- Lets two roller axles of a track bogie follow the ground. One design must serve the front and the rear bogie, turned over. 48 a year.
- Datum: pivot axis at (0, 0), y up, z across. Pivot pin 28 mm, in two flanged bushes, 32 mm outside and 20 long, flange 39 × 2 mm. Arms pass at z = ±28.5 mm, and the flanges, not the rocker, must take their thrust.
- Axles: 17 mm, standing still, at (±54, -54). Roller spacers butt against the rocker at z = ±39.5 mm.
- The track's guide horns pass 73 mm below the pivot.
- Swing stops: a 12 mm pin, 80 mm long, at (-7.3, -39.3) meets the arms one way. The other way, on the rear bogie, where the +x end faces the arms, that end must meet their underside at 15°; seen from the rocker it is then an arc of 171 mm radius about (48.5, 145.1).
- Load: 5.4 kN, possibly all on one axle. Mud.

The horns leave little height under the axles, and that shapes the whole piece. Each axle boss has a 16 mm radius but stands 3.5 mm high on its axle. Below the hole 4 mm remains, and 6.5 mm of air over the horns; above it there is at least 11 mm, on the side where the ground pushes.

6061 is enough: one axle with all 5.4 kN presses on its 79 mm long hole with 4 MPa. I mill the rocker from block on both faces. The body is 56 mm wide to fit between the arms, and only the bosses reach out to the spacers.

The bushes sit in a 32 mm bore with flange seats 1.7 mm deep, so the flanges stand 0.3 mm proud and take the thrust. The stop pin presses into a reamed hole.

The +x boss grows a crest of 12 mm radius, placed to touch the arms' arc at exactly 15°. This saves a second stop pin. On the front bogie the plain -x boss faces the arms instead, and meets them only at 45°.

The model, in build123d:

```python
"""Rocker."""

import math
from build123d import *

SIDES = (-1, 1)
LEAD = 0.5  # lead-in of seats and spigots
PRESS = 0.04  # of the stop pin in its hole
HIGH = (Align.CENTER, Align.CENTER, Align.MAX)
ENDS = (Location(), Rot(180, 0, 0))
FRAME_HALF = 28
B3203 = (17, 40, 17.5)
HUB_END = 81
ARM_L = 182
ARM_BOW = 30
ARM_W = 36
ARM_BOW_R = ((ARM_L / 2) ** 2 + ARM_BOW**2) / (2 * ARM_BOW)
ARM_ANGLES = (54, 33)
ROCKER_ARM = 54
ROCKER_R = 23
ROCKER_SWING = 15
ROLLER_BOSS_R, ROLLER_BOSS_RISE = 16, 3.5  # the bosses stand high on their axles, 6.5 clear of the horns
CREST_R = 12  # on one boss: it stops the rear rocker's nose before the two bogies' rollers meet
ROLLER_SPACER = (17.1, 24, 12)
ROLLER_GAP = HUB_END - ROLLER_SPACER[2] - B3203[2]
ROCKER_FACE = ROLLER_GAP - ROLLER_SPACER[2]
BUSH = (28, 32, 20)
FLANGE_SEAT = (39.5, 1.7)
STOP_PIN, STOP_R, STOP_SKEW = (12, 80), 40, (ARM_ANGLES[0] - ARM_ANGLES[1]) / 2  # off the middle, so that the rear rocker is the front one turned over


def polar(radius, degrees, about=(0, 0)):
    return about[0] + radius * math.cos(math.radians(degrees)), about[1] + radius * math.sin(math.radians(degrees))


def turn_at(before, at, after):
    """The two directions at a corner, and the angle by which it turns left."""
    a, b = (Vector(*at[:2]) - Vector(*before[:2])).normalized(), (Vector(*after[:2]) - Vector(*at[:2])).normalized()
    return a, b, math.atan2(a.cross(b).Z, a.dot(b))


def outline(points, radius=0, bevel=False):
    """A face through corners (x, y) or (x, y, radius); with bevel the third size is a chamfer."""
    if sum(p[0] * q[1] - q[0] * p[1] for p, q in zip(points, [*points[1:], points[0]])) < 0:
        points = points[::-1]
    corners = []
    for i, p in enumerate(points):
        a, b, turn = turn_at(points[i - 1], p, points[(i + 1) % len(points)])
        size, at = p[2] if len(p) > 2 else radius, Vector(*p[:2])
        back = size if bevel else size * math.tan(abs(turn) / 2)
        corners.append((at - a * back, at + b * back, a))
    with BuildSketch(mode=Mode.PRIVATE) as face:
        with BuildLine():
            for (start, end, way), (following, _, _) in zip(corners, [*corners[1:], corners[0]]):
                if (end - start).length > 1e-6:
                    Line(start, end) if bevel else TangentArc(start, end, tangent=way)
                if (following - end).length > 1e-6:
                    Line(end, following)
        make_face()
    return face.sketch


def leaving(wheel, following):
    """The angle of the outward normal on the tangent from one circle (centre, radius) to the next, going round anticlockwise."""
    (p, r), (q, s) = wheel, following
    return math.degrees(math.atan2(q[1] - p[1], q[0] - p[0]) % math.tau - math.acos((r - s) / math.dist(p, q)))


def belt_round(wheels):
    """The face inside a belt that runs anticlockwise round circles (centre, radius); one with a negative radius presses in from outside."""
    angles = [leaving(a, b) for a, b in zip(wheels, [*wheels[1:], wheels[0]])]
    with BuildSketch(mode=Mode.PRIVATE) as face:
        with BuildLine():
            for i, (centre, radius) in enumerate(wheels):
                start, end = polar(radius, angles[i - 1], centre), polar(radius, angles[i], centre)
                Line(polar(wheels[i - 1][1], angles[i - 1], wheels[i - 1][0]), start)
                TangentArc(start, end, tangent=polar(1, angles[i - 1] + 90))
        make_face()
    return face.sketch


def blend(sketch, places, radius):
    """Rounds the corners of the sketch that lie nearest to places."""
    fillet([sketch.vertices().sort_by_distance(p)[0] for p in places], radius)


def blind(diameter, depth):
    Cylinder(diameter / 2, depth, align=HIGH, mode=Mode.SUBTRACT)


def rounds_of(part, diameter, *heights):
    """The circular edges of that diameter at those heights."""
    return part.edges().filter_by(GeomType.CIRCLE).filter_by(lambda e: abs(2 * e.radius - diameter) < 1e-4 and any(abs(e.arc_center.Z - z) < 1e-4 for z in heights))


def bush_seats():
    """A bore with a flange's seat in each face; at the current locations."""
    Hole(BUSH[1] / 2)
    with Locations(*[end * Pos(0, 0, FRAME_HALF) for end in ENDS]):
        blind(*FLANGE_SEAT)


ROCKER_AXLES = [(s * ROCKER_ARM, -ROCKER_ARM) for s in SIDES]
ROLLER_BOSSES = [(x, y + ROLLER_BOSS_RISE) for x, y in ROCKER_AXLES]
STOP_AT = polar(STOP_R, -90 - STOP_SKEW)
BOW_AT = polar(ARM_BOW_R, math.degrees(math.acos(ARM_L / 2 / ARM_BOW_R)) + ARM_ANGLES[1] - ROCKER_SWING)
CREST_X = ROCKER_ARM + ROLLER_BOSS_R - CREST_R
CREST_AT = (CREST_X, BOW_AT[1] - math.sqrt((ARM_BOW_R + ARM_W / 2 + CREST_R) ** 2 - (CREST_X - BOW_AT[0]) ** 2))

r, top, crest, under = ROCKER_R, ROLLER_BOSSES[0][1] + ROLLER_BOSS_R, CREST_AT[1] + CREST_R, -ROCKER_ARM - 5
with BuildSketch() as bosses:
    add(belt_round([(ROLLER_BOSSES[1], ROLLER_BOSS_R), (CREST_AT, CREST_R)]))
    with Locations(ROLLER_BOSSES[0]):
        Circle(ROLLER_BOSS_R)
with BuildPart() as rocker:
    with BuildSketch() as side:
        add(outline([(r, 0), (r, crest, 9), (CREST_X, crest), (CREST_X, under), (-ROCKER_ARM, under), (-ROCKER_ARM, top), (-r, top, 9), (-r, 0)]))
        Circle(r)
        add(bosses.sketch)
        blend(side, [(s * (ROCKER_ARM - ROLLER_BOSS_R), under) for s in SIDES], 12)
    extrude(amount=FRAME_HALF, both=True)
    extrude(bosses.sketch, ROCKER_FACE, both=True)
    with Locations(*ROCKER_AXLES):
        Hole(B3203[0] / 2)
    bush_seats()
    with Locations(STOP_AT):
        Hole((STOP_PIN[0] - PRESS) / 2)
    chamfer([*rounds_of(rocker, B3203[0], ROCKER_FACE, -ROCKER_FACE), *rounds_of(rocker, BUSH[1], *[s * (FRAME_HALF - FLANGE_SEAT[1]) for s in SIDES])], LEAD)

result = rocker.part
```
